Inside a robot's wrist, the drive for the tool turns a right angle twice, at a ratio of 1:1 each time. One gear design should serve both shafts of both pairs: 1,600 a year.

Measured from the point where the shafts cross:
- Shaft: 12 mm, ending at 16 mm, with a shoulder at 37 mm and a keyway for a 4 × 4 × 18 key. An M4 screw in the shaft's end clamps the gear through an 18 mm washer. Shims of 0.5 to 1.5 mm on the shoulder set the mesh.
- In the first pair, two larger gears' faces stand 24.5 mm away: one round the first shaft, the other opposite the second. Behind 24.5 mm on the first shaft, the gear must pass into a 35 mm bore.
- Two of the four shafts go into place with their gear on, through a 48 mm bore.
- Torque: 7.6 Nm rated, 15 Nm peak, both ways.
- Speed: up to 3,375 rpm, in grease.
- It must come off its shaft without a press.

The neighbours leave a radius of 24.5 mm, and the 48 mm bore leaves 24 mm, so I choose 17 straight teeth of module 2.5 on a 45° cone and trim the rim to 45.4 mm. That clears the next gear's face by 1.8 mm and the 48 mm bore by 1.3 mm. Behind the teeth the hub drops to 28 mm, to enter the 35 mm bore.

The teeth are 8.8 mm long, 0.29 of the cone's length. At 15 Nm and a mean radius of 18.1 mm they carry 830 N, which bends them with about 130 MPa. Case-hardened 16MnCr5 takes that both ways, and its hard flanks resist wear.

The blank is turned, the keyway broached and the teeth milled. After hardening the bore is ground to 12 mm, so that the gear slides on by hand. Each tooth is thinned by 0.08 mm for backlash. The hub ends at 36 mm, which leaves 1 mm for the shims. The front face, at 15 mm, stands 1 mm beyond the shaft's end, so that the washer clamps the gear and not the shaft.

The part in CadQuery (millimetres):

```python
"""Small mitre gear."""

import math
import cadquery as cq

PRESSURE_ANGLE, KEY_ROOM = 20, 0.3
CHAMFER = 0.5

# A DIN 6885 key, and how deep it lies in its shaft
KEY_WIDTH, KEY_HEIGHT, KEY_DEPTH = 4, 4, 2.5
MITRE_SEAT = 12

# Gear teeth; thinned is what each gives to the backlash
MODULE, COUNT, START, END, THINNED = 2.5, 17, 15, 36, 0.08
ACROSS, HUB = 45.4, 28


def blank():
    """The tip cone, the rim, the back cone and the hub of a 45 degree bevel gear, with the apex at the origin."""
    pitch, step = MODULE * COUNT / 2, MODULE / math.sqrt(2)
    slope, back = (pitch + step) / (pitch - step), pitch + 1.4 * step
    rim, hub, bore = ACROSS / 2, HUB / 2, MITRE_SEAT / 2
    section = [
        (bore + CHAMFER, START),
        (START * slope, START),
        (rim, rim / slope),
        (rim, 2 * pitch - rim),
        (2 * pitch - back, back),
        (hub, back),
        (hub, END - CHAMFER),
        (hub - CHAMFER, END),
        (bore + CHAMFER, END),
        (bore, END - CHAMFER),
        (bore, START + CHAMFER),
    ]
    return cq.Workplane("XZ").polyline(section).close().revolve(360, (0, 0, 0), (0, 1, 0))


def half_tooth(module, count, radius, thinned):
    """Half the angle, in radians, that an involute tooth takes at a radius."""
    pitch, pressure = module * count / 2, math.radians(PRESSURE_ANGLE)
    roll = math.acos(min(pitch * math.cos(pressure) / radius, 1))
    return (math.pi * module / 2 - thinned) / (2 * pitch) + math.tan(pressure) - pressure - math.tan(roll) + roll


def mitre_flank():
    """Points up one flank of a gap on +x, from root to beyond the tip, at the heel; all flank lines run to the apex."""
    cone, count = MODULE * COUNT / math.sqrt(2), COUNT * math.sqrt(2)
    foot, top = cone * math.cos(math.radians(PRESSURE_ANGLE)), cone + 1.3 * MODULE
    radii = [foot + (top - foot) * k / 4 for k in range(5)]
    angles = [math.pi / count - half_tooth(MODULE, count, r, THINNED) for r in radii]
    involute = [(r * math.cos(a), r * math.sin(a)) for r, a in zip(radii, angles)]
    root = cone - 1.25 * MODULE
    u, v = involute[0]
    flank = [(root, v - 0.1 * (u - root)), *involute]
    return [cq.Vector(u / math.sqrt(2), v, (2 * cone - u) / math.sqrt(2)) for u, v in flank]


def bevelled(body):
    """Straight teeth, milled: the shop has no spiral bevel generator"""
    flank = mitre_flank()
    gap = [*flank, *(cq.Vector(p.x, -p.y, p.z) for p in reversed(flank))]
    wires = [cq.Wire.makePolygon([p * share for p in gap], close=True) for share in (0.5, 1.1)]
    cutter = cq.Workplane(obj=cq.Solid.makeLoft(wires, True))
    for i in range(COUNT):
        body = body.cut(cutter.rotate((0, 0, 0), (0, 0, 1), (i + 0.5) * 360 / COUNT))
    return body


# A hub's keyway, on +x.
keyway_top = MITRE_SEAT / 2 - KEY_DEPTH + KEY_HEIGHT + KEY_ROOM
keyway = cq.Workplane("XY", origin=(0, 0, START)).box(
    keyway_top, KEY_WIDTH, END - START, centered=(False, True, False)
)

result = bevelled(blank()).cut(keyway)
```
